Two brackets on a router sled hold up the tops of its guide rods and stop the carriage at the end of its lift. Design one of them. Datum: cutter axis, x outward through the rod, heights from the sled's deck.

- Rod at x = 98. A separate bar reaches from the bracket to the rod's top and lies on the bracket at height 189, from x = 121 to 152. Its bolt holes are at x = 126.5 and 144, y = ±5.6.
- M3 nuts lie trapped in the deck at x = 128, 152.5 and 177, y = ±13.3.
- When the steppers stall against the stop, the bar pulls up with 150 N at x = 98.
- The carriage reaches out to x = 113, over the full height.
- The flat deck ends at x = 185. Belts pass on both sides and a rib stands on the deck, so stay within y = ±28.
- The product should be light.
- 6,000 a year.

The load pulls up well inside the bracket, so the bracket bends in the plane of x and height. An I-section lying in that plane carries it with little material. PBT-GF30 gives the stiffness, and moulding gives the ribs.

The inner edge stands upright at x = 121, 8 mm clear of the carriage. The outer edge slopes from 152 at the top to 183 at the foot, which sets the foot's bolts far apart against that bending. Near the top the moment is 150 × (136.5 − 98) = 5.8 N m. Flanges 19.6 × 2.4 mm, about 29 mm apart, bear it at some 4 MPa.

The 2.4 mm web carries honeycomb ribs on both sides against buckling. The part is moulded lying flat and parts in the web, while two slides keep sole and top flat.

The foot is 35 mm wide and 3 mm thick for six bolts. All bolt holes are notches open to the side, so the mould forms them without extra pins. Windows under the top take the locknuts.

The part in FreeCAD (millimetres):

```python
"""Riser. Lies as it is moulded: x runs out from the router, y is the height, z the thickness.

The sled's deck is at y = 11 here, so y is the brief's height plus 11; z is the brief's y.
"""

import math

import FreeCAD as App
import Part
from FreeCAD import Vector

DRAFT = 1.0
FINE_DRAFT = 0.6
BOLT_HOLE = 3.4
HEAD_D = 5.7
NUT_AF = 5.5
LOCKNUT_H = 4
NUT_TRAP_AF = 5.8
BOLT_FLOOR = 3.5
SLED_R = 191
DECK_Z = 11
CELL_RIB = 1.3
RISER_IN, RISER_FOOT_OUT, RISER_TOP_OUT, RISER_TOP_Z, RISER_W = 121, 183, 152, 200, 19.6
RISER_WALL, RISER_CELL, RISER_FOOT_W, RISER_FOOT_T = 2.4, 13, 35, 3
FOOT_BOLT_XS, FOOT_BOLT_Y, TOP_BOLT_XS, TOP_BOLT_Y = (128, 152.5, 177), 13.3, (126.5, 144), 5.6


def polar(r, angle, about=(0, 0)):
    return about[0] + r * math.cos(math.radians(angle)), about[1] + r * math.sin(math.radians(angle))


def lean(height, draft=DRAFT):
    """How far a drafted wall moves in over its height."""
    return abs(height) * math.tan(math.radians(draft))


def polygon(points):
    return Part.Face(Part.makePolygon(points + points[:1]))


def prism(corners, z0, z1, draft=DRAFT):
    """A convex outline, given anticlockwise, as a drafted solid that narrows from z0 to z1."""
    inset = lean(z1 - z0, draft)
    start = [Vector(x, y, z0) for x, y in corners]
    end = []
    for i, point in enumerate(start):
        before = (point - start[i - 1]).normalize()
        after = (start[(i + 1) % len(start)] - point).normalize()
        n0, n1 = Vector(-before.y, before.x, 0), Vector(-after.y, after.x, 0)
        end.append(point + (n0 + n1) * (inset / (1 + n0.dot(n1))) + Vector(0, 0, z1 - z0))
    faces = [polygon(start), polygon(end)]
    faces += [polygon([start[i - 1], start[i], end[i], end[i - 1]]) for i in range(len(start))]
    return Part.makeSolid(Part.makeShell(faces))


def hexagon(across_flats, angle=0, about=(0, 0)):
    radius = across_flats / 2 / math.cos(math.radians(30))
    return [polar(radius, angle + 60 * i, about) for i in range(6)]


def oblong(x0, x1, y0, y1):
    return [(x0, y0), (x1, y0), (x1, y1), (x0, y1)]


def egg(a, radius_a, b, radius_b, y):
    """Two circles and the tangents between them, as a face at height y; the points are (x, z)."""
    toward = math.degrees(math.atan2(b[1] - a[1], b[0] - a[0]))
    spread = math.degrees(math.acos((radius_a - radius_b) / math.dist(a, b)))
    on_a, on_b = (
        [Vector(px, y, pz) for px, pz in (polar(r, toward + turn, at) for turn in (spread, far, -spread))]
        for at, r, far in ((a, radius_a, 180), (b, radius_b, 0))
    )
    curves = [
        Part.Arc(*on_a),
        Part.LineSegment(on_a[2], on_b[2]),
        Part.Arc(*on_b[::-1]),
        Part.LineSegment(on_b[0], on_a[0]),
    ]
    return Part.Face(Part.Wire([curve.toShape() for curve in curves]))


def lattice(pitch, reach, about=(0, 0)):
    """Centres of honeycomb cells whose points look along y."""
    n = int(reach / pitch * 1.2) + 1
    spots = [((i + j % 2 / 2) * pitch, j * pitch * math.sqrt(3) / 2) for i in range(-n, n + 1) for j in range(-n, n + 1)]
    return [(about[0] + x, about[1] + y) for x, y in spots if math.hypot(x, y) < reach]


def honeycomb(region, spots, across_flats, z0, z1, least=0.9):
    """The cells that lie in a region; scraps too narrow for the mould's steel stay filled."""
    region_face = polygon([Vector(x, y, z0) for x, y in region])
    region_block = prism(region, z0, z1)
    cells = []
    for spot in spots:
        cell = hexagon(across_flats, 30, spot)
        scraps = polygon([Vector(x, y, z0) for x, y in cell]).common(region_face).Faces
        if any(scrap.Area > least * scrap.OuterWire.Length for scrap in scraps):
            cells += prism(cell, z0, z1).common(region_block).Solids
    return cells


foot_top, nut_seat, half = DECK_Z + RISER_FOOT_T, RISER_TOP_Z - BOLT_FLOOR, RISER_W / 2
slope = (RISER_FOOT_OUT - RISER_TOP_OUT) / (RISER_TOP_Z - DECK_Z)


def side(inset, low, high):
    out = lambda y: RISER_FOOT_OUT - slope * (y - DECK_Z) - inset
    return [(RISER_IN + inset, low), (out(low), low), (out(high), high), (RISER_IN + inset, high)]


window_low = nut_seat - LOCKNUT_H - 2
field = side(RISER_WALL, foot_top + 0.5, window_low - RISER_WALL)
spots = [s for s in lattice(RISER_CELL, 110, (RISER_IN + RISER_CELL * 0.65, RISER_TOP_Z / 2)) if RISER_IN - 5 < s[0] < RISER_FOOT_OUT]

riser = prism(side(0, DECK_Z - 1, RISER_TOP_Z + 1), 0, half, FINE_DRAFT)
foot = oblong(RISER_IN, RISER_FOOT_OUT, DECK_Z - 1, foot_top + lean(FOOT_BOLT_Y - HEAD_D / 2, FINE_DRAFT))
riser = riser.fuse(prism(foot, 0, RISER_FOOT_W / 2, FINE_DRAFT)).removeSplitter()
riser = riser.common(Part.makeBox(SLED_R, RISER_TOP_Z - DECK_Z, RISER_FOOT_W, Vector(0, DECK_Z, 0)))  # sole and top are flat

pockets = honeycomb(field, spots, RISER_CELL - CELL_RIB, half, RISER_WALL / 2, 0.45)
seat = nut_seat + lean(half - TOP_BOLT_Y + NUT_AF / 2, FINE_DRAFT)
for x in TOP_BOLT_XS:
    pockets.append(prism(oblong(x - NUT_TRAP_AF / 2, x + NUT_TRAP_AF / 2, window_low, seat), half, RISER_WALL / 2, FINE_DRAFT))
between = NUT_TRAP_AF / 2 + RISER_WALL
for x0, x1 in ((TOP_BOLT_XS[0] + between, TOP_BOLT_XS[1] - between), (TOP_BOLT_XS[1] + between - 1, RISER_TOP_OUT - 1.2)):
    pockets.append(prism(oblong(x0, x1, window_low, seat), half, RISER_WALL / 2))
riser = riser.cut(pockets)

# open notches for the bolts
notches = []
for xs, z, y, length in ((FOOT_BOLT_XS, FOOT_BOLT_Y, foot_top + 1, RISER_FOOT_T + 1), (TOP_BOLT_XS, TOP_BOLT_Y, RISER_TOP_Z, BOLT_FLOOR + 1)):
    for x in xs:
        notch = egg((x, z + 8), BOLT_HOLE / 2 + 0.2, (x, z), BOLT_HOLE / 2, y)
        notches.append(notch.extrude(Vector(0, -length, 0)))
riser = riser.cut(notches)

result = riser.fuse(riser.mirror(Vector(0, 0, 0), Vector(0, 0, 1))).removeSplitter()
Part.show(result)
```
